A sealed power supply of 0.85 kg hangs behind the column of a desktop mill, on four identical holders, 1,600 a year. The column is 80 mm wide. Each of its sides has a vertical slot for M5 T-nuts, 10 mm in front of the rear face. The supply's four ears are 1.2 mm thick and take M4 screws from behind, 17.1 mm inward from the column's sides. Its base must stand clear of the column by enough for the thread that these screws need, but by no more than 10 mm. In transport the machine takes knocks of 10 g, which is 21 N on each holder. Staff must be able to take the supply off with one key from behind.

The T-nut is on the column's side and the ear is behind it, so the holder is an angle with one bend. It is laser cut from 2.66 mm 5052-H32, a grade that bends well, then clear anodised.

One leg lies on the side of the column with a 5.2 mm hole over the slot. The flange turns in behind the column, its inner face 14 mm from that hole, so 4 mm behind the rear face. A clinched M4 nut, 2 mm high, fits in that gap, and the supply can be unscrewed from behind without holding a nut. Its hole is 5.4 mm, 17.1 mm in from the column's side. The flange reaches 25 mm.

A 10 g knock bends the leg with 21 x 18.4 = 386 N mm, from the nut to the middle of the leg's thickness. The weakest section is at the M5 hole, 12.8 mm wide, with 26 MPa. The strap is 18 mm wide, and its free corners are rounded to 2 mm.

The model, in build123d:

```python
"""Supply strap. z = 0 lies on the column's side; the flange turns in behind the column and takes a clinch nut."""

import math
from build123d import *

BEAM_W = 80
M5_CLEAR = 5.2
JOIN_MARGIN = 9
JOIN_R = 2
SHEET_T, SHEET_R = 2.66, 2.66  # thickness and inside radius of the bent brackets
SUPPLY_FIX = (45.8, 190)
STRAP_BACK, STRAP_FLANGE = 14, 25  # from the column's slot to the flange, and the flange's reach behind the column
STRAP_NUT = (BEAM_W - SUPPLY_FIX[0]) / 2
CLINCH = (5.4, 0.9, 7.9, 2)  # shank, its length, body, its height


def bent_section(plane, inside, outside, radius, thickness):
    """A strip of sheet between two polylines, with that inside radius in its bends."""
    with BuildSketch(plane) as section:
        Polygon(*inside, *reversed(outside), align=None)
        for corners, r in ((inside, radius), (outside, radius + thickness)):
            fillet([v for v in section.vertices() if any(math.dist((v.X, v.Y), corner) < 1e-6 for corner in corners[1:-1])], r)
    return section.sketch


m, t = JOIN_MARGIN, SHEET_T
section = bent_section(Plane.XZ, [(-m, 0), (STRAP_BACK, 0), (STRAP_BACK, -STRAP_FLANGE)], [(-m, t), (STRAP_BACK + t, t), (STRAP_BACK + t, -STRAP_FLANGE)], SHEET_R, t)
with BuildPart() as part:
    extrude(section, m, both=True)
    fillet(part.edges().filter_by(Axis.Z).group_by(Axis.X)[0] + part.edges().filter_by(Axis.X).group_by(Axis.Z)[0], JOIN_R)
    with Locations((0, 0, t)):
        Hole(M5_CLEAR / 2, t)
    with Locations(Plane((STRAP_BACK + t, 0, -STRAP_NUT), z_dir=(1, 0, 0))):
        Hole(CLINCH[0] / 2, t)

result = part.part
```
